Cartons run along a bed of driven rollers and are then pushed off sideways onto a table. This part is the bed's long side toward that table. Datum: the line of the roller axles, and the bed's end at the stop plate.

- 19 rollers of 76 mm, pitch 142.8 mm, the last axle 70 mm from the stop plate. Each axle is held by an M12 bolt through this part.
- The table's edge is 80 mm from the roller ends and 34 mm above the axles. Cartons must cross without catching or tipping.
- Two 50 mm square sensor posts stand on this part, their middles 45 mm outside the roller ends, 1848 and 2598 mm from the stop plate.
- Three 80 mm cross tubes below, tops 52 mm under the axles, 198, 1458 and 2578 mm from the stop plate, are joined to it for good.
- Load: 1.4 kN, spread along it.
- Hands reach its ends.
- 30 a year.

The part must hold axles in a vertical wall and bridge a gap with a level one, so it is an angle: 75 x 160 x 6 in S235, 2710 long. No rolled angle has this size, so it is folded from 6 mm sheet and then drilled. The bend rounds the top corner by about 15, which the model leaves out; the sensor posts begin 20 from the roller ends and so stand clear of it.

The 75 flange turns outward toward the table. It covers the 80 mm gap but for 5, and carries the sensor posts. Its top lies 35 above the axles, 3 below the roller tops and 1 above the table. Every edge on the way is a step down, so a carton can't catch. For that the bend must be square within half a degree, which moves the flange's outer edge by 0.7 at most; a whole degree would move it by 1.3 and could drop it below the table.

Turned outward, the flange also leaves the rollers free to be lifted out.

The 160 web reaches 125 below the axles and so overlaps the cross tubes by 73 for their welds. Between tubes up to 1260 apart, the load bends it with about 0.1 kN m, or 4 MPa even if only the web counts.

Nineteen 13.5 holes lie 35 below the top. Both ends get a 0.3 edge break for the hands, and the sheet's long edges are deburred before it is folded.

The model, in CadQuery:

```python
"""Row table side. It is drawn upside down: z = 0 is the flange's top, z runs down, and the axles lie at z = 35. x runs from the stop plate, y from the roller ends toward the table."""

import cadquery as cq


def row(first, pitch, count):
    return [first + pitch * k for k in range(count)]


CLEAR = {4: 4.5, 5: 5.5, 6: 6.6, 8: 9, 10: 11, 12: 13.5, 16: 17.5, 20: 22}  # ISO 273 clearance holes
EDGE_BREAK = 0.3  # on the cut edges that a hand meets; what isn't tumbled is dressed by hand before welding and painting
ROLLER_D = 76
SIDE_ANGLE = (75, 160, 6)
SIDE_END = 70

TABLE_TOP = 846
ROW_TOP, ROW_PITCH, ROW_ROLLERS = 850, 142.8, 19
ROW_AXLES = ROW_TOP - ROLLER_D / 2
ROW_LONG = (ROW_ROLLERS - 1) * ROW_PITCH + 2 * SIDE_END
ARCH_LOW = TABLE_TOP + 1


def angle(section, length, *holes, edge):
    """An angle (flange, web, wall) along x from 0, its corner on the axis. Each of holes is (diameter, spots (x, z)) in the web; edge is the break on its cut ends."""
    flange, web, thick = section
    piece = (
        cq.Workplane("YZ")
        .polyline([(0, 0), (flange, 0), (flange, thick), (thick, thick), (thick, web), (0, web)])
        .close()
        .extrude(length)
        .faces("<X or >X")
        .edges()
        .chamfer(edge)
    )
    for d, spots in holes:
        piece = piece.cut(cq.Workplane("XZ").pushPoints(spots).circle(d / 2).extrude(-thick))
    return piece


drop = ARCH_LOW - ROW_AXLES
axles = [(x, drop) for x in row(SIDE_END, ROW_PITCH, ROW_ROLLERS)]

result = angle(SIDE_ANGLE, ROW_LONG, (CLEAR[12], axles), edge=EDGE_BREAK)
```
